Bolted to a gimbal arm by four M3 on a 44 mm circle, this fixed half of a motor takes 0.7 N m and a tilt of 2.1 N m at its bearings and 2.4 N m at the arm, in dust; 1,500 a year. In heights from the arm, 24 mm bearings sit at 5.5 to 10.5 and 13.5 to 18.5 mm, a 0.9 mm wave washer above the lower; a core of 42 mm bore stands from 9.45 to 17.5 mm, its 9.2 mm key at 225 degrees holding the winding's pin header, which reaches in to radius 18.4, its coils hanging to 7.6 mm beyond radius 23; the 68 mm rotor ring ends at 9.3 mm. At 135 and 225 degrees, 16 mm boards lie against 5.2 mm, with M2 screws 16.2 mm out and 5.4 mm aside, the second with a 2 x 6 mm socket for that header rising 19.4 mm out; a 38 mm cover with 18.4 mm wings over them seats at 2 mm, four M2 on 31 mm, round a spinning 23 mm magnet.

The two bearings and the core must be concentric, so I turn hub and both seats in one chucking from 6061-T6 bar, then turn the back, mill, tap and anodise with the fits masked.

The front seat, 23.979 to 24.000 mm, holds its bearing with retaining compound; the rear, 24.000 to 24.013 mm, lets its ring slide before the washer. A 22 mm bore between them leaves a shoulder for the front bearing and the washer. The hub is 41.9 mm, leaving 0.05 mm of glue all round, with a keyway 9.4 mm wide.

The M3 holes are blind, 6.2 mm deep. The floor is raised to 7 mm over them and drops to 6.2 mm further out, 1.4 mm below the coils. The rim stops at 8.8 mm, 0.5 mm short of the rotor.

Two channels, 16.3 mm wide, locate the boards by their sides and open outward for their plugs; a 2.6 x 7.8 mm window passes the rising socket. The magnet turns in a 25 mm bore.

CAD program (FreeCAD, mm):

```python
"""Base. Back plate, stator hub and bearing tube in one."""

import math
import FreeCAD as App
import Part
from FreeCAD import Vector

BODY_D = 68
HEIGHT = 26  # the whole motor's, from the arm to the rotor's front face
CAP_H = 7
RING_H = 9.7
RUNNING_GAP = 0.5
RIM_H = 3.3
EDGE_R = 0.6
SEAM_BREAK = 0.1
LEAD_IN = 0.3
BACK_D = 56
BODY_R = BODY_D / 2
SEAM_Z = HEIGHT - CAP_H
RING_Z = SEAM_Z - RING_H
RIM_TOP = RING_Z - RUNNING_GAP
RIM_Z = RIM_TOP - RIM_H
M3, M3_PITCH, M3_SINK_D = 3, 0.5, 3.2
PATTERN_HOLES = 4
MOUNT_PCD = 44
M3_TAPPED = 5.4
M3_DEPTH = 6.2
BOND = 0.05  # glue line
GLUE_PLAY = 2 * BOND
SHEET_T, SHEETS = 0.35, 23
CORE_BORE_D = 42
KEY_W = 9.2
STACK_H = SHEETS * SHEET_T
SPIGOT_H = 1.5
STACK_TOP = SEAM_Z - SPIGOT_H
STACK_Z = STACK_TOP - STACK_H
BEARING_D = 24
BEARING_W = 5
ABUTMENT_H = 0.5
SHOULDER_D = 22
SPACER_H = 3
BEARING_PRESS, SLIDE = 0.01, 0.01  # on the diameter
HOUSING_D = BEARING_D - BEARING_PRESS  # M7; more would pinch the thin ring
SLIDING_D = BEARING_D + SLIDE  # H6, greased; the rear outer ring slides before the wave washer
WAVE_H = 0.9
HUB_T = 7
HUB_Z = HEIGHT - HUB_T
FRONT_BEARING_Z = HUB_Z - ABUTMENT_H - BEARING_W
SPACER_Z = FRONT_BEARING_Z - SPACER_H
SHOULDER_Z = SPACER_Z + WAVE_H
REAR_BEARING_Z = SPACER_Z - BEARING_W
TUBE_D, HUB_GROOVE_D, GROOVE_Z = 27.6, 38.6, 8.2
LEDGE_D = 43.6  # the stack's seat
STEP_D, STEP_Z = 48.6, 7  # the floor over the mounting holes
FLOOR_Z, FLOOR_R, RIM_BORE_D = 6.2, 0.5, 65
MAGNET_ROOM_D, REAR_LEAD_IN = 25, 1
RELIEF_W, RELIEF_DEEP = 1, 0.25  # at the hub's foot
KEY_PLAY = 0.2
CHANNEL_W, CHANNEL_Z = 16.3, 5.2  # its walls locate the board
VIA_ROOM_W, VIA_ROOM_TO, VIA_ROOM_DEEP, VIA_ROOM_R = 7.5, 23, 0.2, 2.5  # keeps the boards' live copper off the base
SENSOR_ANGLE, PHASE_ANGLE = 135, 225
WINDOW_W, WINDOW_L = 2.6, 7.8  # for the winding's socket
BAY_ANGLES = (SENSOR_ANGLE, PHASE_ANGLE)
TUBE_TOP = FRONT_BEARING_Z + BEARING_W
HUB_D = CORE_BORE_D - GLUE_PLAY
GROOVE_MID_R = (TUBE_D + HUB_GROOVE_D) / 4
BOARD_SCREW_X, BOARD_SCREW_Y = 16.2, 5.4
M2 = 2
COVER_D, COVER_Z, COVER_T, COVER_PLAY = 38, 0.2, 1.8, 0.2
COVER_PCD = 31
WING_W, WING_ROOT_R = 18.4, 2.5
COVER_SEAT_Z = COVER_Z + COVER_T
PIN_X = 19.4
ORIGIN, UP = Vector(0, 0, 0), Vector(0, 0, 1)


def polar(radius, angle):
    return radius * math.cos(math.radians(angle)), radius * math.sin(math.radians(angle))


def turned(point, angle):
    c, s = polar(1, angle)
    return point[0] * c - point[1] * s, point[0] * s + point[1] * c


def rings(solid, *places):
    """The solid's circular edges at the given radii and heights."""
    return [e for e in solid.Edges if isinstance(e.Curve, Part.Circle)
            and any(math.dist((e.Curve.Radius, e.Curve.Center.z), p) < 1e-4 for p in places)]


def bar(length, width, height, angle, x=0, z=0):
    """A box that runs outwards from x, turned about the axis."""
    return Part.makeBox(length, width, height, Vector(x, -width / 2, z)).rotated(ORIGIN, UP, angle)


def pattern(pcd, first=0):
    return [polar(pcd / 2, first + k * 360 / PATTERN_HOLES) for k in range(PATTERN_HOLES)]


MOUNT_HOLES = pattern(MOUNT_PCD)
COVER_HOLES = pattern(COVER_PCD)
BOARD_HOLES = [(BOARD_SCREW_X, side * BOARD_SCREW_Y) for side in (-1, 1)]
BASE_BOARD_HOLES = [turned(hole, angle) for angle in BAY_ANGLES for hole in BOARD_HOLES]


def cover_room(grow):
    """The room for the cover's disc and its two wings, grown all round and open outwards."""
    radius, wide = COVER_D / 2 + grow, WING_W + 2 * grow
    disc = Part.makeCylinder(radius, COVER_SEAT_Z)
    room = disc.multiFuse([bar(BODY_D, wide, COVER_SEAT_Z, angle) for angle in BAY_ANGLES]).removeSplitter()
    roots = [turned((math.sqrt(radius**2 - (wide / 2)**2), side * wide / 2), angle) for angle in BAY_ANGLES for side in (-1, 1)]
    edges = [e for e in room.Edges
             if any(math.dist((e.CenterOfMass.x, e.CenterOfMass.y), root) < 0.01 for root in roots)]
    return room.makeFillet(WING_ROOT_R - grow, edges)


recess_r = (COVER_D + COVER_PLAY) / 2
section = [
    (recess_r, 0), (BACK_D / 2, 0), (BODY_R, RIM_Z), (BODY_R, RIM_TOP),
    (RIM_BORE_D / 2, RIM_TOP), (RIM_BORE_D / 2, FLOOR_Z), (STEP_D / 2, FLOOR_Z), (STEP_D / 2, STEP_Z), (LEDGE_D / 2, STEP_Z),
    (LEDGE_D / 2, STACK_Z), (HUB_D / 2 - RELIEF_DEEP, STACK_Z),
    (HUB_D / 2 - RELIEF_DEEP, STACK_Z + RELIEF_W), (HUB_D / 2, STACK_Z + RELIEF_W), (HUB_D / 2, STACK_TOP),
    (HUB_GROOVE_D / 2, STACK_TOP), (HUB_GROOVE_D / 2, GROOVE_Z),
    (TUBE_D / 2, GROOVE_Z), (TUBE_D / 2, TUBE_TOP), (HOUSING_D / 2, TUBE_TOP),
    (HOUSING_D / 2, FRONT_BEARING_Z), (SHOULDER_D / 2, FRONT_BEARING_Z),
    (SHOULDER_D / 2, SHOULDER_Z), (SLIDING_D / 2, SHOULDER_Z),
    (SLIDING_D / 2, REAR_BEARING_Z), (MAGNET_ROOM_D / 2, REAR_BEARING_Z - REAR_LEAD_IN),
    (MAGNET_ROOM_D / 2, COVER_SEAT_Z), (recess_r, COVER_SEAT_Z)]
outline = Part.makePolygon([Vector(r, 0, z) for r, z in section + section[:1]])
base = Part.Face(outline).revolve(ORIGIN, UP, 360)
base = base.makeFillet(EDGE_R, rings(base, (BODY_R, RIM_Z)))
base = base.makeFillet(FLOOR_R, rings(base, (LEDGE_D / 2, STEP_Z), (STEP_D / 2, FLOOR_Z), (RIM_BORE_D / 2, FLOOR_Z)))
base = base.makeChamfer(LEAD_IN, rings(base, (HUB_D / 2, STACK_TOP), (HOUSING_D / 2, TUBE_TOP), (TUBE_D / 2, TUBE_TOP), (recess_r, 0)))
base = base.makeChamfer(SEAM_BREAK, rings(base, (BODY_R, RIM_TOP)))

# keyway for the stack and its header
base = base.cut(bar(KEY_W, KEY_W + KEY_PLAY, STACK_H, PHASE_ANGLE, GROOVE_MID_R, STACK_Z))

# a channel for each board and its socket
for angle in BAY_ANGLES:
    base = base.cut(bar(BODY_D, CHANNEL_W, CHANNEL_Z, angle))

# rebates for the cover's wings
base = base.cut(cover_room(COVER_PLAY / 2))

for angle in BAY_ANGLES:
    via_room = bar(VIA_ROOM_TO, VIA_ROOM_W, VIA_ROOM_DEEP, angle, z=CHANNEL_Z)
    upright = [e for e in via_room.Edges if abs(e.Length - VIA_ROOM_DEEP) < 1e-4]
    base = base.cut(via_room.makeFillet(VIA_ROOM_R, upright))

end_r = WINDOW_W / 2
end_y = WINDOW_L / 2 - end_r
a, b = Vector(PIN_X + end_r, -end_y, 0), Vector(PIN_X + end_r, end_y, 0)
c, d = Vector(PIN_X - end_r, end_y, 0), Vector(PIN_X - end_r, -end_y, 0)
slot = Part.Wire([
    Part.LineSegment(a, b).toShape(),
    Part.Arc(b, Vector(PIN_X, WINDOW_L / 2, 0), c).toShape(),
    Part.LineSegment(c, d).toShape(),
    Part.Arc(d, Vector(PIN_X, -WINDOW_L / 2, 0), a).toShape()])
window = Part.Face(slot).extrude(Vector(0, 0, STACK_Z))
base = base.cut(window.rotated(ORIGIN, UP, PHASE_ANGLE))
for x, y in COVER_HOLES + BASE_BOARD_HOLES:
    base = base.cut(Part.makeCylinder(M2 / 2, STACK_Z, Vector(x, y, 0)))

for x, y in MOUNT_HOLES:
    foot = Vector(x, y, 0)
    base = base.cut(Part.makeCylinder((M3 - M3_PITCH) / 2, M3_DEPTH, foot))
    base = base.cut(Part.makeCylinder(M3 / 2, M3_TAPPED, foot))
    base = base.cut(Part.makeCone(M3_SINK_D / 2, 0, M3_SINK_D / 2, foot))

result = base.removeSplitter()
Part.show(result)
```
